- This member joins the two side beams of a tracked chassis at the front. It carries part of the customer's deck and the control box.
- The side beams' inner walls are 566 mm apart; the member is welded to both. Datum: its middle.
- Customers clamp risers to it with U-bolts, about 210 to each side, so it needs a flat top and no projections there.
- The control box stands on top. Its floor has M6 threaded pads at 151.5 to each side, two threads in each, 18 before and behind the centre line. The screws must come from below; the box is closed.
- Two skid runners, 10 thick, are welded underneath at 134 to each side.
- Loads: up to 4.9 kN down, half at each riser, or 5.1 kN up through the runners.
- Height available: 50 mm. Outdoors, painted after welding. 150 a year.

A closed section suits U-bolts and sheds mud, so I use S355 rectangular tube, 70 × 40 × 4, laid flat and sawn to 566 mm. The 70 mm face gives risers and box a broad seat.

The worst case is the upward load: 2.55 kN × 149 mm = 380 N m between the runners, about 43 MPa. At the box screws' holes the moment is 335 N m, but the section is weaker and sees about 49 MPa, far below the 355 MPa yield. The risers bend it less, 2.45 kN × 73 mm = 179 N m.

The box screws can't pass the full height economically, so each has two holes in line. The upper wall has 6.6 mm for the M6 shank; the lower has 11 mm, through which head and key pass. The screw then clamps only the upper wall and doesn't crush the tube. The lower holes stay 7 mm clear of the runners.

The underside also has a 5 mm vent at its middle.

The model, in CadQuery:

```python
"""Front tube."""

import cadquery as cq

GAUGE = 700  # between the track centres
FORK_W = 102  # between the welded plates that carry an axle
PLATE_T = 10
BEAM_T = 6
PLATE_OUT = FORK_W / 2 + PLATE_T  # from the track's middle to the plates' outer faces, and to the beam's walls
BEAM_W = 2 * (PLATE_OUT + BEAM_T)
TUBE_W = 70
TUBE_H = 40
TUBE_WALL = 4
TUBE_R = 8
TUBE_L = GAUGE - BEAM_W
VENT_D = 5  # lets the weld gas out of a closed tube
BOX_W = 340
SHEET_T = 2
LID_GAP = 0.5
BOX_BOLT_STEP = 36
BOX_BOLT_HOLE = 6.6
BOX_HEAD_HOLE = 11
BOX_PAD_W = 28
SIDE_X = BOX_W / 2 - SHEET_T - LID_GAP  # the side walls' outer faces, inside the lid's skirts
BOX_BOLT_X = SIDE_X - SHEET_T - BOX_PAD_W / 2


def box_section(length, width, height, wall, radius, vents=(0,), vent_d=VENT_D):
    """A length of rectangular tube along x, with vents in its underside."""
    bore = (
        cq.Workplane("XY")
        .box(length, width - 2 * wall, height - 2 * wall)
        .edges("|X")
        .fillet(radius - wall)
    )
    return (
        cq.Workplane("XY")
        .box(length, width, height)
        .edges("|X")
        .fillet(radius)
        .cut(bore)
        .copyWorkplane(cq.Workplane("XY"))
        .pushPoints([(x, 0) for x in vents])
        .circle(vent_d / 2)
        .cutBlind(-height)
    )


def make_cross_tube():
    return box_section(TUBE_L, TUBE_W, TUBE_H, TUBE_WALL, TUBE_R)


tube = (
    make_cross_tube()
    .copyWorkplane(cq.Workplane("XY"))
    .rarray(2 * BOX_BOLT_X, BOX_BOLT_STEP, 2, 2)
    .circle(BOX_BOLT_HOLE / 2)
    .cutBlind(TUBE_H)
    .copyWorkplane(cq.Workplane("XY"))
    .rarray(2 * BOX_BOLT_X, BOX_BOLT_STEP, 2, 2)
    .circle(BOX_HEAD_HOLE / 2)
    .cutBlind(-TUBE_H)  # head and key pass the lower wall
)

result = tube
```
